- Turns the lead screw of a sliding pod stage. An 18-tooth motor pulley at 1000 rpm drives it by a 2GT belt (pitch 2 mm), 6 mm wide; the screw needs 250 rpm.
- Distances along the screw count from the outer face of its 626 bearing. The 6 mm journal ends at 16 mm, followed by an M5 thread with washer and lock nut. A 2 x 2 x 8 mm key lies from 7 to 15 mm and stands 0.8 mm out of the journal. The belt's middle is at 12.5 mm.
- The nut must clamp the bearing's inner ring, 10.2 mm across, through this part. The plate round the bearing has a 15 mm hole and ends at 6.5 mm.
- Flanges on the motor pulley, 7 mm apart, guide the belt. A bar passes 26 mm from the axis.
- Motor peak: 0.28 N m. A hand on the carriage can pull 200 N along the screw.
- Clean room, 18 to 30 C; 150 a year.

From 1000 to 250 rpm is 4:1, so 18 teeth ask for 72 here. That makes the pulley 45.3 mm across and leaves 2.5 mm between the belt's back and the bar.

It is turned from 6061-T6, the grooves are cut on a mill and the keyway is broached. The rim is 9 mm wide for a 6 mm belt and has no flanges, because those on the motor pulley already hold the belt in line.

The 13 mm hub passes through the plate's 15 mm hole. Its end is reduced to 10 mm, so that it presses on the bearing's inner ring only. The whole is 17 mm long, 1 mm more than the journal, so the nut clamps the pulley and not the journal's end.

The key carries the torque: 0.28 N m x 4 = 1.12 N m, or 373 N at 3 mm radius. Over 0.8 x 8 mm of keyway flank that is 58 MPa, and the alloy yields at about 270 MPa.

The model, in build123d:

```python
"""Screw pulley. z = 0 is its outer face, under the nut's washer; z runs toward the bearing, whose outer face is at z = 17."""

from math import acos, pi, radians, sin, tan
from build123d import *

CUT = Mode.SUBTRACT
SLIDE_IN = 52
CARRIAGE_REAR = 55.5
BAR_RELIEF_Y = (-190.5, CARRIAGE_REAR + SLIDE_IN)
JOURNAL_D = 6
FINE_PITCH = 2
SLIDE_TEETH = (18, 72)
SLIDE_PULLEY_Y = (-213.5, -204.5)
MOTOR_PLATE_Y = (-203, BAR_RELIEF_Y[0])
HEAD_BEARING = (6, 19, 6)
HEAD_BEARING_Y = MOTOR_PLATE_Y[1] - HEAD_BEARING[2]
PULLEY_KEY_W = 2
BELT_SECTION = {2: (0.25, 0.8), 3: (0.38, 1.2)}
GROOVE_FORM = {2: (0.78, 0.59, 10, 0.15), 3: (1.25, 0.91, 12, 0.3)}


def span(pair):
    return pair[1] - pair[0]


def contour(*corners, mode=Mode.ADD):
    """A closed outline through corners (u, v) or (u, v, radius)."""
    points, edges, ends = [Vector(c[0], c[1]) for c in corners], [], []
    for k, (corner, point) in enumerate(zip(corners, points)):
        if len(corner) == 2:
            ends.append((point, point))
            continue
        back, ahead = ((points[n % len(points)] - point).normalized() for n in (k - 1, k + 1))
        half, r = acos(back.dot(ahead)) / 2, corner[2]
        ends.append((point + back * (r / tan(half)), point + ahead * (r / tan(half))))
        edges.append(Edge.make_three_point_arc(ends[-1][0], point + (back + ahead).normalized() * (r / sin(half) - r), ends[-1][1]))
    edges += [Edge.make_line(a[1], b[0]) for a, b in zip(ends, ends[1:] + ends[:1]) if (a[1] - b[0]).length > 1e-6]
    face = Face(Wire(edges))
    add(face if face.normal_at().Z > 0 else -face, mode=mode)


def patch(u, v, r=0, mode=Mode.ADD):
    """A rectangle between two pairs of limits."""
    contour(*[(a, b, r) if r else (a, b) for a, b in ((u[0], v[0]), (u[1], v[0]), (u[1], v[1]), (u[0], v[1]))], mode=mode)


def turned(*corners, at=Location(), mode=Mode.ADD):
    """A body of revolution about the z axis of a place, from corners (diameter, z) or (diameter, z, radius)."""
    with BuildSketch(Plane.XZ, mode=Mode.PRIVATE) as section:
        contour(*[(c[0] / 2, *c[1:]) for c in corners])
    add(at * Solid.revolve(section.sketch.face(), 360, Axis.Z), mode=mode)


def pulley_r(pitch, teeth):
    return pitch * teeth / (2 * pi) - BELT_SECTION[pitch][0]


def groove_corners(pitch, play=0):
    """A pulley's groove, or with play a belt's tooth: lip, floor and lip, as (height, side, radius)."""
    depth, floor_r, flank, lip_r = GROOVE_FORM[pitch]
    apex = depth - floor_r + (floor_r - play) / sin(radians(flank))
    half = (apex + play) * tan(radians(flank))
    return [(play, -half, lip_r + play), (-apex, 0, floor_r - play), (play, half, lip_r + play)]


def pulley_corners(pitch, teeth):
    """The outline of a toothed pulley."""
    return [(*tuple(Vector(pulley_r(pitch, teeth) + height, aside).rotate(Axis.Z, 360 * k / teeth))[:2], r) for k in range(teeth) for height, aside, r in groove_corners(pitch)]


width, length = span(SLIDE_PULLEY_Y), HEAD_BEARING_Y - SLIDE_PULLEY_Y[0]
with BuildPart() as p:
    with BuildSketch():
        contour(*pulley_corners(FINE_PITCH, SLIDE_TEETH[1]))
    extrude(amount=width)
    turned((0, width), (13, width), (13, length - 2), (10, length - 0.5), (10, length), (0, length))  # bears on the inner ring
    with BuildSketch():
        Circle(JOURNAL_D / 2)
        patch((0, (JOURNAL_D + PULLEY_KEY_W) / 2), (-PULLEY_KEY_W / 2, PULLEY_KEY_W / 2))
    extrude(amount=length, mode=CUT)

result = p.part
```
